- Carries one folding rotor arm of a spraying drone from the centre body out to the hinge, with cables and a hose inside. Datum: the drone's centre and the arm's axis; r is the distance outward.
- Centre body: two plates, inner faces 20 mm above and below the axis. M4 through bolts at r = 108 and 134, 30.5 mm to each side.
- A 6 mm hose rises through the lower plate at r = 121, in a grommet 21 mm across.
- The canopy's opening at r = 146 is 58 mm wide and reaches 21 mm above the axis.
- Hinge fitting: bore 30.1 mm, from r = 228 to 273, with four M3 screws at r = 234, at 45 degrees to the vertical.
- Leads and hose need an 18 mm passage throughout. Keep inside r = 90 free for connectors.
- Load: 135 N upward at r = 630.
- Wet, with farm chemicals. 1,600 a year.

The arm has to turn from a wide box between two plates into a round spigot, hollow all the way. At 1,600 a year that is a die casting in A380, with one long core that draws toward the root. The inside therefore only ever widens inward, from 24.2 mm at the tip.

The root is 56 × 40 mm, which fills the gap between the plates and passes the canopy. It flares down to 34 mm at r = 228, where a 29.85 mm spigot, 45 mm long, enters the fitting with room for adhesive. A 1.2 mm fillet eases the step.

At the spigot's root the moment is 135 N × 402 mm = 54 N·m, which gives 44 MPa. Through the four screw holes it is about 49 MPa, the highest nominal bending stress of any section of the spigot. At the holes' edges it peaks at about three times the 30 MPa around them, so 90 MPa, which A380 bears with its yield strength of about 160 MPa.

The bolts stand outside the box, so lugs carry them. Their holes are cored from both sides and drilled out in a jig. A rib between the lugs takes the gate. The hose hole in the floor is 22 mm, to clear the grommet.

CAD program (CadQuery, mm):

```python
"""Inner arm. The origin lies on the arm's axis at r = 146; x points outward and z up."""

import math
import cadquery as cq

ROOT_R = 146
HINGE_R = 303
BOND = 0.1
MOULDED_BOND = 0.25
EDGE = 0.5  # lead-in chamfer
CLEAR = {3: 3.4, 4: 4.5}
ROOT_W, ROOT_H = 56, 40
ROOT_BOLTS = [(x, y) for x in (108, 134) for y in (-30.5, 30.5)]  # along and across an arm
ROOT_IN, ROOT_DRAFT = -46, 1.5
FLARE = [(0, ROOT_W, ROOT_H, 5), (18, 48, 38.5, 8), (38, 40.5, 36.5, 12), (60, 36, 35, 15), (82, 34, 34, 16)]
FLARE_ROOM = [(0, 50.2, 34.8, 3), (18, 43.2, 33.4, 6), (38, 35.8, 31.8, 10), (60, 30.8, 29.8, 13), (82, 25.8, 25.8, 12.5)]
ROOT_MOUTH = (52.2, 36.8, 3)
SPIGOT_L, SPIGOT_BORE, SPIGOT_FILLET = 45, (25.4, 24.2), 1.2
LUG_D, LUG_DRAFT, LUG_CORE, LUG_RIB = 10, 1.1, (4.3, 2.8), 3  # the bolt holes are cored from both sides, and drilled out; a rib between the lugs takes the gate
HOSE_ENTRY_R, HOSE_ENTRY_D = 121, 22  # the hose comes up through the lower plate and the arm's floor
TUBE_D = 30
SOCKET_BORE = TUBE_D + BOND
SPIGOT_D = SOCKET_BORE - MOULDED_BOND
INNER_SCREW_Z = -69
FITTING_SCREWS = (45, 135, 225, 315)
SCREW_WAY = 3.2


def tan(degrees):
    return math.tan(math.radians(degrees))


def polar(r, degrees):
    return r * math.cos(math.radians(degrees)), r * math.sin(math.radians(degrees))


def drill(part, at, along, d, depth):
    """Takes a hole, square to the arm's axis, out of the part."""
    return part.cut(cq.Workplane(cq.Plane(at, (1, 0, 0), along)).circle(d / 2).extrude(depth))


def arm_section(x, width, height, corner, draft=0):
    """A rounded section across the inner arm, whose sides lean in from its middle by the mould's draft."""
    w, h = width / 2, height / 2
    if draft:
        lean = h * tan(draft)
        points = [(w, 0), (w - lean, h), (lean - w, h), (-w, 0), (lean - w, -h), (w - lean, -h), (w, 0)]
        shape = cq.Sketch().polygon(points).vertices(">Y or <Y").fillet(corner)
    else:
        shape = cq.Sketch().rect(width, height).vertices().fillet(corner)
    return shape.reset().faces().val().outerWire().moved(cq.Plane.named("YZ", (x, 0, 0)).location)


def inner_arm_room():
    """What the mould's long core forms."""
    mouth = cq.Solid.makeLoft([arm_section(ROOT_IN, *ROOT_MOUTH), arm_section(*FLARE_ROOM[0])])
    flare = cq.Solid.makeLoft([arm_section(*row) for row in FLARE_ROOM])
    bore = cq.Solid.makeCone(
        SPIGOT_BORE[0] / 2, SPIGOT_BORE[1] / 2, SPIGOT_L, cq.Vector(FLARE[-1][0], 0, 0), cq.Vector(1, 0, 0)
    )
    return cq.Workplane(obj=mouth).union(cq.Workplane(obj=flare)).union(cq.Workplane(obj=bore))


ARM_SCREW_X = HINGE_R + INNER_SCREW_Z - ROOT_R


def lug_cores():
    """The die's pins, which meet in the middle of each bolt hole."""
    end, middle, h = LUG_CORE[0] / 2, LUG_CORE[1] / 2, ROOT_H / 2
    pin = (
        cq.Workplane("XZ")
        .polyline([(0, -h), (end, -h), (middle, 0), (end, h), (0, h)])
        .close()
        .revolve(360, (0, 0, 0), (0, 1, 0))
    )
    return cq.Workplane("XY").pushPoints([(x - ROOT_R, y) for x, y in ROOT_BOLTS]).eachpoint(pin.val())


drilled = True

arm = cq.Workplane(obj=cq.Solid.makeLoft([arm_section(*row, ROOT_DRAFT) for row in FLARE]))
root = cq.Workplane("YZ").add(arm_section(*FLARE[0], ROOT_DRAFT)).toPending().extrude(ROOT_IN)
spigot = (
    cq.Workplane("YZ", origin=(FLARE[-1][0], 0, 0))
    .circle(SPIGOT_D / 2)
    .extrude(SPIGOT_L)
    .faces(">X")
    .chamfer(EDGE)
)
arm = (
    arm.union(root)
    .union(spigot)
    .edges("%CIRCLE")
    .filter(lambda e: abs(e.radius() - SPIGOT_D / 2) < 0.01 and abs(e.Center().x - FLARE[-1][0]) < 0.01)
    .fillet(SPIGOT_FILLET)
)

# lugs for the through bolts
lugs = (
    cq.Workplane("XY")
    .pushPoints([(x - ROOT_R, 0) for x, y in ROOT_BOLTS if y > 0])
    .slot2D(2 * ROOT_BOLTS[1][1] + LUG_D, LUG_D, 90)
    .extrude(ROOT_H / 2, both=True, taper=LUG_DRAFT)
)
rib = cq.Workplane("XY", origin=(HOSE_ENTRY_R - ROOT_R, 0, 0)).box(
    ROOT_BOLTS[2][0] - ROOT_BOLTS[0][0] - 2, 2 * ROOT_BOLTS[1][1] + LUG_D, LUG_RIB
)
arm = arm.union(lugs).union(rib).cut(inner_arm_room()).cut(lug_cores())

if drilled:
    bolt_holes = (
        cq.Workplane("XY", origin=(0, 0, -ROOT_H))
        .pushPoints([(x - ROOT_R, y) for x, y in ROOT_BOLTS])
        .circle(CLEAR[4] / 2)
        .extrude(2 * ROOT_H)
    )
    arm = arm.cut(bolt_holes)
    arm = drill(arm, (HOSE_ENTRY_R - ROOT_R, 0, 0), (0, 0, -1), HOSE_ENTRY_D, ROOT_H)
    for angle in FITTING_SCREWS:
        arm = drill(arm, (ARM_SCREW_X, 0, 0), (0, *polar(1, angle)), SCREW_WAY, TUBE_D)

result = arm
```
